We need the conductor that links eight screw terminals at 16 A; a fault lets through 35,000 A²s. It lies indoors in a plastic tray. In mm: x from the row's middle, y from the tray's front, z from its floor.

Terminals are at x ±8, ±23.24, ±38.48 and ±53.72, within 0.3, and centred on y 1.65. They face the floor, start at z 4, and take pins 11 to 13 long and up to 2.5 wide.

The front wall is at y 4.2, but at each terminal a pocket 4.4 wide reaches y 0.7 (1.9 at the floor). Guides 3 wide stand at y 9.6 behind the pins. Within 3.6 of each gap's middle, only y 6.4 to 11 is free, and pliers cut there. Studs of 1.6 stand at y 6.7, x ±8, ±23.24, ±38.48 and ±52.72, and get 3.2 heads. The tray may grow 0.7% more than the conductor. 120,000 a year.

One piece of half-hard ETP copper, 1.5 mm thick, avoids any joint. It is stamped in a progressive die and tumbled. The spine lies flat on the floor, and eight teeth run forward into the pockets and bend up with a 1.2 mm inside radius.

The pins are 2.3 mm wide, about 3.4 mm² with rounded edges. That bears (115 x 3.4)², about 153,000 A²s, well over the fault. They reach z 16, so 12 mm enters the terminal, and the tips are chamfered to find the opening. The teeth are 3 mm wide up to just below z 4.

The spine is 4.8 mm wide at the pins. In each gap it steps back to a 4 mm neck, y 6.7 to 10.7, inside the free room.

The two middle holes are 1.8 mm round and locate the comb. The other six are slots with 0.4 mm of play each way, since 0.7% of 52.7 mm is 0.37 mm.

The part in CadQuery (millimetres):

```python
"""Comb."""

import math

import cadquery as cq

PITCH, MIDDLE_PITCH, BLOCK_PINS = 2 * 7.62, 16, 4
PIN_X = sorted(side * (MIDDLE_PITCH / 2 + i * PITCH) for side in (-1, 1) for i in range(BLOCK_PINS))
GAP_X = [(left + right) / 2 for left, right in zip(PIN_X, PIN_X[1:])]
WIDTH, HEIGHT = 14, 4.8
POCKET_OUT = 3.4
CHANNEL_Y = (WIDTH + POCKET_OUT) / 2
WALL = 0.8
FLOOR = 0.8
STRIP, TUMBLED_R = 1.5, 0.2
PIN_W, PIN_Y, PIN_OVER_RIM, TIP_CHAMFER = 2.3, 0.9, 12, 0.5
PIN_TOP = HEIGHT - FLOOR + PIN_OVER_RIM
TOOTH_W, BEND_R, ROOT_R = 3, 1.2, STRIP / 2
SHOULDER = (TOOTH_W - PIN_W) / 2
SHOULDER_Z = HEIGHT - FLOOR - SHOULDER
BEND_Z = STRIP + BEND_R
BEND_Y = PIN_Y + BEND_Z
SPINE_W, SPINE_CHAMFER, SPINE_PLAY = 4.8, 1, 0.4  # it lies on the floor, clear of the walls' radii
SPINE_L = 2 * PIN_X[-1] + TOOTH_W
SPINE_FRONT = POCKET_OUT + WALL + SPINE_PLAY
SPINE_REAR = SPINE_FRONT + SPINE_W
NECK_W, NECK_L, HEEL_L = 4, 8.2, 11.4  # where pliers cut, it is 6 mm2, in the middle of the free room
NECK_FRONT, NECK_REAR = CHANNEL_Y - NECK_W / 2, CHANNEL_Y + NECK_W / 2
HEEL_OUT = NECK_REAR - SPINE_REAR
STUD_D, STUD_Y, END_STUD_IN, STUD_PLAY = 1.6, 6.7, 1, 0.1
SWELL = 0.3  # the middle holes are round; the others let the polyamide grow so much more each way
STUD_X = [PIN_X[0] + END_STUD_IN, *PIN_X[1:-1], PIN_X[-1] - END_STUD_IN]
HOLE_X = [x for x in STUD_X if abs(x) < PITCH]
SLOT_X = [x for x in STUD_X if abs(x) > PITCH]
HOLE_D = STUD_D + 2 * STUD_PLAY

# Spine and teeth lie flat, and the teeth bend up. Between the pins the spine steps back, into the room that the tray leaves free
heel = cq.Sketch().trapezoid(HEEL_L, HEEL_OUT, 45)
comb = (
    cq.Workplane("XY")
    .pushPoints([(0, SPINE_FRONT + SPINE_W / 2)])
    .rect(SPINE_L, SPINE_W)
    .extrude(STRIP)
    .pushPoints([(x, BEND_Y + SPINE_W / 2) for x in PIN_X])
    .rect(TOOTH_W, SPINE_W)
    .extrude(STRIP)
    .edges("|Z and >Y")
    .chamfer(SPINE_CHAMFER)
    .pushPoints([(x, SPINE_REAR + HEEL_OUT / 2) for x in GAP_X])
    .placeSketch(heel)
    .extrude(STRIP)
    .pushPoints([(x, NECK_FRONT - SPINE_W / 2) for x in GAP_X])
    .rect(NECK_L, SPINE_W)
    .cutBlind(STRIP)
    .edges("|Z")
    .filter(lambda e: e.Center().y > SPINE_FRONT - SPINE_PLAY and abs(e.Center().x) < PIN_X[-1])
    .fillet(ROOT_R)
    .pushPoints([(x, STUD_Y) for x in HOLE_X])
    .circle(HOLE_D / 2)
    .cutBlind(STRIP)
    .pushPoints([(x, STUD_Y) for x in SLOT_X])
    .slot2D(2 * SWELL + HOLE_D, HOLE_D)
    .cutBlind(STRIP)
)

outer = BEND_Z * math.sqrt(0.5)
inner = BEND_R * math.sqrt(0.5)
bent_strip = (
    cq.Workplane("YZ")
    .moveTo(BEND_Y, 0)
    .threePointArc((BEND_Y - outer, BEND_Z - outer), (PIN_Y, BEND_Z))
    .lineTo(PIN_Y, PIN_TOP)
    .lineTo(PIN_Y + STRIP, PIN_TOP)
    .lineTo(PIN_Y + STRIP, BEND_Z)
    .threePointArc((BEND_Y - inner, BEND_Z - inner), (BEND_Y, STRIP))
    .close()
    .extrude(TOOTH_W / 2, both=True)
)

# Pins: the teeth narrow just under the rim, and end in chamfered tips
flank = [
    (TOOTH_W / 2, 0),
    (TOOTH_W / 2, SHOULDER_Z),
    (PIN_W / 2, SHOULDER_Z + SHOULDER),
    (PIN_W / 2, PIN_TOP - TIP_CHAMFER),
    (PIN_W / 2 - TIP_CHAMFER, PIN_TOP),
]
outline = (
    cq.Workplane("XZ")
    .polyline(flank + [(-x, z) for x, z in reversed(flank)])
    .close()
    .extrude(-BEND_Y)
)
pin = (
    bent_strip.intersect(outline)
    .edges("not |Y")
    .filter(lambda e: e.Center().z > HEIGHT)
    .fillet(TUMBLED_R)
)
for x in PIN_X:
    comb = comb.union(pin.translate((x, 0, 0)))

result = comb
```
